Please design the input piece of a strain wave reducer. It turns with the motor's shaft and forces a thin ball bearing into an oval.

- Shaft: 8 mm, with a 3 × 3 key. It enters from the front, reaches 14 mm past the front face, runs true, and takes side load and thrust.
- Bearing: bore 30.3, inner race 32.6 outside, 6.5 wide, with 0.03 mm of clearance on the diameter. Its front lies 0.3 behind the front face. It must be lifted by 0.25 mm at two opposite places, in line with the key, and lowered by as much between them.
- Puller: two M4 screws, 22 mm apart, on a line square to the key.

Input torque is 0.4 N m rated and 1.6 for a moment, at 3,000 rpm on average. The lift sets the gear's backlash, so it has to be repeatable to a few microns. 5,000 a year. Cost matters.

With a shaft that runs true, a coupling inside the cam would only add cost, so this is one solid piece. 42CrMo4 bar, already tempered, can be turned, reamed, broached and milled to final size with no hardening to distort it.

The oval is 30.83 by 29.83 mm. Its mean, 30.33, is a press of 0.03 on the bearing's bore. That uses up the bearing's clearance, so the whole lift reaches the gear. Finished cams are sorted in steps of 0.005 and matched to their gears.

A 32 mm shoulder stops the bearing 6.8 behind the front face, and stays inside the race's 32.6.

The plate is 7.5 thick. A 16 mm hub lengthens the bore to 12, one and a half shaft diameters, so the cam sits square. At 1.6 N m the key presses with 400 N, about 30 MPa. Neither the bore nor the key holds the cam lengthwise, and the gear's thrust would push it off a plain shaft. So the shaft's designer is asked for a 14 mm collar against the front face, which leaves the M4 threads free, and for an 8 mm retaining ring, DIN 471, behind the hub. Its groove is 7.6 mm in diameter and runs from 12 to 12.9 mm behind the collar. The 0.8 mm ring then leaves the cam 0.1 mm of play, and 1.1 mm of shaft remains behind the groove, where 0.6 is enough. The M4 threads lie on the short axis, with 1.9 mm of metal outside them.

The part in build123d (millimetres):

```python
"""Cam. The face is z = 0; the long axis and the keyway lie along x."""

from build123d import *

EDGE = 0.4  # chamfer of outer edges
LEAD_IN = 0.3  # chamfer where a fit begins
BREAK = 0.2  # chamfer of hole mouths and small edges
WAVE = 0.25  # the cam's lift at its long axis, and its drop at the short one
BEARING_BORE = 30.3
CAM_PRESS = 0.03  # on the diameter
CAM_D = BEARING_BORE + CAM_PRESS  # mean of the oval; cams are sorted in steps of 0.005 and matched to the gears, which sets the backlash
CAM_T = 7.5
CAM_L = 12  # held between the shaft's collar and its retaining ring
HUB_D = 16
SHOULDER_D = 32
SHAFT_D = 8  # H7, for the motor's shaft
KEY_W = 3  # DIN 6885 key 3 x 3
KEY_DEPTH = 1.4
PULLER_D = 4  # M4
PULLER_SPAN = 22
BEARING_W = 6.5
BEARING_RECESS = 0.3
SEAT_H = BEARING_W + BEARING_RECESS

hub, shoulder = HUB_D / 2, SHOULDER_D / 2
with BuildPart() as cam:
    with BuildSketch(Plane.XZ):
        Polygon(
            (0, -CAM_L), (hub - EDGE, -CAM_L), (hub, EDGE - CAM_L), (hub, -CAM_T),
            (shoulder - BREAK, -CAM_T), (shoulder, BREAK - CAM_T), (shoulder, -SEAT_H), (0, -SEAT_H), align=None)
    revolve(axis=Axis.Z)
    with BuildSketch(Plane.XY.offset(-SEAT_H)):
        Ellipse(CAM_D / 2 + WAVE, CAM_D / 2 - WAVE)
    extrude(amount=SEAT_H)
    chamfer(cam.faces().sort_by(Axis.Z)[-1].edges(), LEAD_IN)
    with Locations((0, 0, 0), Location((0, 0, -CAM_L), (180, 0, 0))):
        CounterSinkHole(SHAFT_D / 2, SHAFT_D / 2 + LEAD_IN, CAM_L, 90)
    with PolarLocations(PULLER_SPAN / 2, 2, 90):
        CounterSinkHole(PULLER_D / 2, PULLER_D / 2 + BREAK, CAM_L, 90)
    with BuildSketch():
        Rectangle(SHAFT_D / 2 + KEY_DEPTH, KEY_W, align=(Align.MIN, Align.CENTER))
    extrude(amount=-CAM_L, mode=Mode.SUBTRACT)

result = cam.part
```
